This arm carries one driven wheel of a home robot and lets it follow the floor. Datum: the axle's axis, in the arm's middle plane; y forward, z up.

- Axle: 15 mm round with level flats 12 mm apart. It must come out downward in service, and brings up to 8 N m of motor torque.
- Pivot: at y 76, z -18, on a 12 mm shoulder screw with 25 mm between bar and head, in two flanged bushes (15 mm outside, 12 long, flange 1.5).
- Spring: 20 mm outside, presses down at y -38, z 14, round an 8 mm post. The arm swings 7.5 degrees up and 11 down.
- Anti-roll bar: 5 mm wire, comes down at y 65, z -1, leaning 19 degrees forward at its top; it must be held fast.
- Wheel load: 196 N, 54 mm outboard; three times that in knocks.
- Floor cover: 32 mm below the axle.
- 2,000 a year, half for each side.

The pivot sets the width: 25 mm less two flanges and 0.2 mm of play leaves 21.8. The outline is one flat profile, so I mill it from 6061-T6 plate, with the pivot bore in the same setup.

The axle sits in a slot 15.1 mm wide that opens downward. The slot is 11.5 mm deep and the flats are 12 apart, so the axle stands 0.5 mm proud and a plate on two M5 screws clamps it hard. The flats carry the motor's torque.

Above the slot 8 mm of metal is left. If a knock of three times the wheel's 196 N, 588 N, ends in the travel stop, the tail takes 588 × 76/114 = 392 N, which bends this place with 15 N m. The motor's 8 N m can add to that, and 23,000 N mm on 232 mm³ is 99 MPa. The wheel stands 54 mm outboard, so the knock also twists this place with 588 × 54 = 32,000 N mm, which on 365 mm³ is 87 MPa of shear. Together that is √(99² + 3 × 87²) = 180 MPa, and 6061-T6 yields at 240 MPa or more.

But the clamp bends this place too, and the same way. Fully tightened, each M5 screw of class 8.8 pulls with about 7,000 N, 13 mm from the slot's middle, and the axle's 9 mm wide flat pushes back about 2 mm from it: 7,000 × 11 = 77,000 N mm. With the knock and the motor that is 100,000 N mm, or 431 MPa, and with the twist √(431² + 3 × 87²) = 457 MPa. So as drawn this place yields. The arm's back must rise by 4 mm from y -16 to 16, which stays clear of the spring. With 12 mm of metal the bending is 100,000 / 523 = 191 MPa and the shear 32,000 / 757 = 42 MPa, together 204 MPa, and it holds with a factor of 1.2.

The tail has a slot of 19 x 9 mm, long enough for the post as the arm swings. The wire stands in a 5.1 mm hole 18 mm deep. Its M4 set-screw thread runs right through, so one arm serves both sides.

CAD program (build123d, mm):

```python
"""Wheel carrier."""

import math
from build123d import *

WHEEL_D = 140
AXLE_Y = 8
AXLE_Z = WHEEL_D / 2
ARM_Y = 84
ARM_Z = 52
GUIDE_Y = -30
PITCH = {3: 0.5, 4: 0.7, 5: 0.8, 6: 1, 10: 1.5}


def tapped(d, depth):
    """A blind thread from z = 0 down, with the drilled hole three pitches deeper."""
    core, end = (d - PITCH[d]) / 2, -depth - 3 * PITCH[d]
    with BuildPart() as hole:
        with BuildSketch(Plane.XZ):
            Polygon((0, 0), (0, end - 0.6 * core), (core, end), (core, -depth), (d / 2, -depth), (d / 2, 0), align=None)
        revolve(axis=Axis.Z)
    return hole.part


def turned(profile):
    """A round piece from its half section of (radius, z); a third number rounds that corner."""
    with BuildPart() as piece:
        with BuildSketch(Plane.XZ) as section:
            Polygon(*(corner[:2] for corner in profile), align=None)
            for r, z, radius in (corner for corner in profile if len(corner) == 3):
                fillet(section.vertices().sort_by_distance((r, z))[0], radius)
        revolve(axis=Axis.Z)
    return piece.part


EDGE = 0.5
CLAMP_THREAD = (5, 12)
BUSH_D = 15
BUSH_FLANGE = 1.5
ARM_SHOULDER = 25
CARRIER_W = ARM_SHOULDER - 2 * BUSH_FLANGE - 0.2
CLAMP_FACE = -5.5
TAIL_LOW = 1
TAIL_HIGH = 14
GUIDE_D = 8
ROLL_HOLE = 5.1
ROLL_SEAT = 18
ROLL_BACK = 24
SET_SCREW = 4
AXLE_D = 15
AXLE_FLATS = 12
CLAMP_SCREWS = [(0, -13), (0, 13)]
EYE = (ARM_Y - AXLE_Y, ARM_Z - AXLE_Z)
TAIL_END, TAIL_SLOT = GUIDE_Y - AXLE_Y - 15, (GUIDE_Y - AXLE_Y - 0.5, 19, GUIDE_D + 1)  # the slot's middle, length and width
ARM_NOSE, ARM_CROWN = (EYE[0] + 12, EYE[1] + 9), (22, TAIL_HIGH)  # the ends of its sloping back
ARM_OUTLINE = [(TAIL_END, TAIL_LOW, 2), (-28, TAIL_LOW, 7), (-22, CLAMP_FACE, 2), (26, CLAMP_FACE, 10), (EYE[0] - 8, EYE[1] - 12, 10), (EYE[0] + 12, EYE[1] - 12, 10),
               (*ARM_NOSE, 10), (*ARM_CROWN, 10), (TAIL_END, TAIL_HIGH, 2)]  # y, z and the corner's radius
ARM_SLOPE = math.degrees(math.atan2(ARM_CROWN[1] - ARM_NOSE[1], ARM_NOSE[0] - ARM_CROWN[0]))
ROLL_MOUTH = Location((0, *ARM_NOSE), (-ARM_SLOPE, 0, 0)) * Pos(0, -ROLL_BACK, 0)  # the anti-roll bar's hole stands square on that back, behind the pivot
SET_SCREW_AT = tuple((ROLL_MOUTH * Pos(0, 0, -ROLL_SEAT / 2)).position)[1:]


def arm_outline():
    with BuildSketch() as side:
        Polygon(*(corner[:2] for corner in ARM_OUTLINE), align=None)
        for y, z, radius in ARM_OUTLINE:
            fillet(side.vertices().sort_by_distance((y, z))[0], radius)
    return side.face()


slot_y, slot_l, slot_w = TAIL_SLOT
with BuildPart() as carrier:
    extrude(Plane.YZ * arm_outline(), CARRIER_W / 2, both=True)
    Box(CARRIER_W, AXLE_D + 0.1, AXLE_FLATS, mode=Mode.SUBTRACT)
    with Locations(*(Plane((s * CARRIER_W / 2, *EYE), z_dir=(s, 0, 0)) for s in (-1, 1))):
        CounterSinkHole(BUSH_D / 2, BUSH_D / 2 + EDGE, CARRIER_W / 2, counter_sink_angle=90)
    with BuildSketch(Plane.XY.offset(CLAMP_FACE)):
        with Locations((0, slot_y)):
            SlotOverall(slot_l, slot_w, rotation=90)
    extrude(amount=TAIL_HIGH - CLAMP_FACE, mode=Mode.SUBTRACT)
    with Locations(*(Plane((x, y, CLAMP_FACE), z_dir=(0, 0, -1)) for x, y in CLAMP_SCREWS)):
        add(tapped(*CLAMP_THREAD), mode=Mode.SUBTRACT)
    with Locations(ROLL_MOUTH):
        add(turned([(0, 0), (ROLL_HOLE / 2, 0), (ROLL_HOLE / 2, -ROLL_SEAT), (0, -ROLL_SEAT - 0.3 * ROLL_HOLE)]), mode=Mode.SUBTRACT)
    with Locations(Plane((0, *SET_SCREW_AT), z_dir=(1, 0, 0))):  # M4, right through, so that one arm serves both sides
        Cylinder(SET_SCREW / 2, CARRIER_W, mode=Mode.SUBTRACT)

result = carrier.part
```
